A servo motor has twelve coils whose 24 ends must be linked into three phases without hand wiring. This circuit board does it; track routing is a separate job. Positions are from the motor axis, with the first coil at 90° and the rest every 30°.

- Twelve posts carry the board. Each has a tapered stud, 2 mm at its root, at radius 36.75.
- Beside each stud stand two 1 mm solder pins, at 36.55 along the coil's centreline and 5.5 to each side.
- A plug header, 15 x 6.4 mm, stands at (0, 29), with three 1.2 mm pins 5 mm apart.
- Housing bore: 80 mm. The middle 49 mm stays free for the rotor.
- A 2.5 mm sensor reaches a coil at radius 28.5, at 150°.
- Resin is poured in past the board afterwards and must reach the coils.
- 2.15 A lasting, 11.8 A peak, 400 V, class F heat.
- Yearly need: 12,000.

The pins and studs all lie near radius 37, so a full disc would only block the resin and the rotor. I make a ring of 1.6 mm FR4, 78 mm outside and 61 mm inside. It clears the housing by 1 mm all round and is 8.5 mm wide. The stud holes reach in to radius 35.6, so tracks that run round the ring have the 5.1 mm inside them. The bore gives the resin a wide way in and lets the sensor pass, 0.75 mm from the edge.

Only the header needs more depth. There an 18 mm wide tab fills the bore down to a straight edge 25.5 mm from the axis. That supports the whole header and still keeps 1 mm off the rotor's way. The tab's corners are rounded to 1 mm.

All 24 pins must enter at once, so their holes are 1.4 mm for 1 mm pins. The stud holes are 2.3 mm for 2 mm studs, which centre the board more closely than the pins need. The header's three holes are 1.5 mm. The outline and holes are cut as in any circuit board. Ordinary FR4 is rated for about 130 °C, so class F heat calls for a high-temperature grade.

The model, in FreeCAD:

```python
"""Connection board."""

import math

import FreeCAD as App
import Part
from FreeCAD import Vector

TEETH = 12
TOOTH_ANGLE = 360 / TEETH
FIRST_TOOTH = 90
TERMINAL_X = 36.55
TERMINAL_Y = 5.5
TERMINALS = [(TERMINAL_X, -TERMINAL_Y), (TERMINAL_X, TERMINAL_Y)]
STUD_X = 36.75
BOARD_D, BOARD_BORE, BOARD_T, BOARD_TAB_W, BOARD_TAB_Y = 78, 61, 1.6, 18, 25.5
TERMINAL_HOLE, STUD_HOLE, HEADER_HOLE = 1.4, 2.3, 1.5
HEADER_Y = 29
HEADER_PITCH = 5
HEADER_PINS = [(k * HEADER_PITCH, HEADER_Y) for k in (1, 0, -1)]
TOOTH_PLACES = [App.Rotation(Vector(0, 0, 1), FIRST_TOOTH + k * TOOTH_ANGLE) for k in range(TEETH)]


def board_outline():
    """A narrow ring, which leaves the resin a wide way in, with a tab for the header."""
    r = BOARD_BORE / 2
    x = BOARD_TAB_W / 2
    y = math.sqrt(r**2 - x**2)
    arc = Part.Arc(Vector(x, y, 0), Vector(0, -r, 0), Vector(-x, y, 0)).toShape()
    tab = Part.makePolygon([
        Vector(-x, y, 0),
        Vector(-x, BOARD_TAB_Y, 0),
        Vector(x, BOARD_TAB_Y, 0),
        Vector(x, y, 0),
    ])
    bore = Part.Face(Part.Wire([arc] + tab.Edges)).extrude(Vector(0, 0, BOARD_T))
    corners = [e for e in bore.Edges if abs(e.CenterOfMass.z - BOARD_T / 2) < 1e-4]
    bore = bore.makeFillet(1, corners)
    return Part.makeCylinder(BOARD_D / 2, BOARD_T).cut(bore)


holes = []
for place in TOOTH_PLACES:
    for x, y in TERMINALS:
        holes.append(Part.makeCylinder(TERMINAL_HOLE / 2, BOARD_T, place.multVec(Vector(x, y, 0))))
    holes.append(Part.makeCylinder(STUD_HOLE / 2, BOARD_T, place.multVec(Vector(STUD_X, 0, 0))))
for x, y in HEADER_PINS:
    holes.append(Part.makeCylinder(HEADER_HOLE / 2, BOARD_T, Vector(x, y, 0)))

board = board_outline().cut(holes)

result = board
Part.show(result)
```
